- Latches a plug-in module to its cage: a post catches in the cage's sprung tongue and must withdraw on command.
- 200,000 a year; 0 to 70 °C.
- Datum: x back from the cage's mouth, z up from the module's underside, y from the centreline.
- Post, set by the cage: upright face at x 2.5, at most 2.65 long, 2.6 wide and 0.65 below z 0. The tongue must spring over it on entry. Nothing else may lie below z 0 behind the mouth.
- Pivot: two open forks, 1.6 wide, at y 2.0 to 3.6 each side, axis x −1.9, z −0.45.
- Drive: a 0.8 wire crank across the middle, at x −7.2, z −0.45 when latched. It swings 93° about x −6.1, down and back, and must move the post both ways.
- Room: a channel 4.0 wide; roof z 0.63 at x −8.1, rising to 1.25 at x −1.6, then 2.4.
- Load: 90 N rearward on the post's upright face.

A seesaw fits: the crank goes down in front and the post rises behind. Die-cast zinc, nickel plated, forms jaws, pins and post in one piece. The mould parts in the middle plane, so the pins lie along the pull.

The crank runs in a 0.9 slot between two 0.6 jaws. It drives the post in and out, so no spring is needed. At full swing the rocker tips 14.9°, and the post's face ends 4.4 x sin 14.9° − 0.6 = 0.53 above z 0, before play.

The arm is 3.8 wide and 1.05 thick. With 90 N at the post's very tip it sees 90 x 1.125 / 0.698 + 90 / 4.0 = 168 MPa, against a yield of about 221. It thins toward the tail, which leaves about 0.1 under the roof when tipped.

The post is 0.6 high, narrows rearward, and has a ramp behind its upright face for the tongue. The pins are 1.5 thick and 6.4 over their ends.

CAD program (FreeCAD, mm):

```python
"""Latch rocker. Seesaw about its pins: the bail's cranks run between its jaws, and both draw the post in and hold it out.

The solid's origin is on the pins' axis, at x -1.9, z -0.45 from the cage's mouth and the module's underside; the places below are given from that mouth and underside.
"""

import FreeCAD as App
import Part
from FreeCAD import Vector

UNDER = 1.5
POST_X, POST_L, POST_W, POST_H = 2.5, 2.6, 2.6, 0.6  # latch post
EDGE_R = 0.2
FIT = 0.1
CHANNEL_W = 4.0
WIRE = 0.8
BAIL_AT = Vector(-6.1, 0, -0.45)
CRANK = 1.1
ROCKER_AT, ROCKER_W, ARM_T, JAW_T, PIN_D, PIN_L = Vector(-1.9, 0, BAIL_AT.z), CHANNEL_W - 0.2, 1.05, 0.6, 1.5, 6.4

jaw_x, tail = BAIL_AT.x - CRANK - JAW_T, POST_X + POST_L
step = ROCKER_AT.x + PIN_D  # stays in front of the cage's mouth


def prism(points, direction):
    return Part.Face(Part.makePolygon(points + points[:1])).extrude(direction)


def profile_y(points, width):
    """Extrude an x, z profile to the given width, centred on y = 0."""
    return prism([Vector(x, -width / 2, z) for x, z in points], Vector(0, width, 0))


rocker = profile_y(
    [(jaw_x, JAW_T), (jaw_x, -UNDER), (step - 0.5, -UNDER), (step, ROCKER_AT.z), (step, 0), (tail, 0), (tail, ARM_T / 2),
     (POST_X, ARM_T), (step, ARM_T)],
    ROCKER_W,
)
jaw_edges = [e for e in rocker.Edges if e.BoundBox.XMax < jaw_x + 0.01 and e.BoundBox.YLength > ROCKER_W / 2]
rocker = rocker.makeChamfer(EDGE_R, jaw_edges)

jaw_end, gap = BAIL_AT.x + 2 * FIT, WIRE + FIT
jaws = Part.makeBox(
    jaw_end - jaw_x + WIRE, 2 * ROCKER_W, gap, Vector(jaw_x - WIRE, -ROCKER_W, BAIL_AT.z - gap / 2)
).fuse(Part.makeCylinder(gap / 2, 2 * ROCKER_W, Vector(jaw_end, -ROCKER_W, BAIL_AT.z), Vector(0, 1, 0)))

# triangular post
post = prism(
    [Vector(POST_X, -POST_W / 2, 0), Vector(tail, -POST_W / 8, 0), Vector(tail, POST_W / 8, 0), Vector(POST_X, POST_W / 2, 0)],
    Vector(0, 0, -POST_H),
)
# lead-in ramp, over which the cage's tongue springs
ramp = profile_y([(POST_X + POST_L / 3, -POST_H), (tail, -POST_H), (tail, 0)], 2 * POST_W)

pins = Part.makeCylinder(PIN_D / 2, PIN_L, ROCKER_AT - Vector(0, PIN_L / 2, 0), Vector(0, 1, 0))

result = rocker.cut(jaws).multiFuse([post.cut(ramp), pins]).removeSplitter()
result = result.translated(ROCKER_AT * -1)
Part.show(result)
```
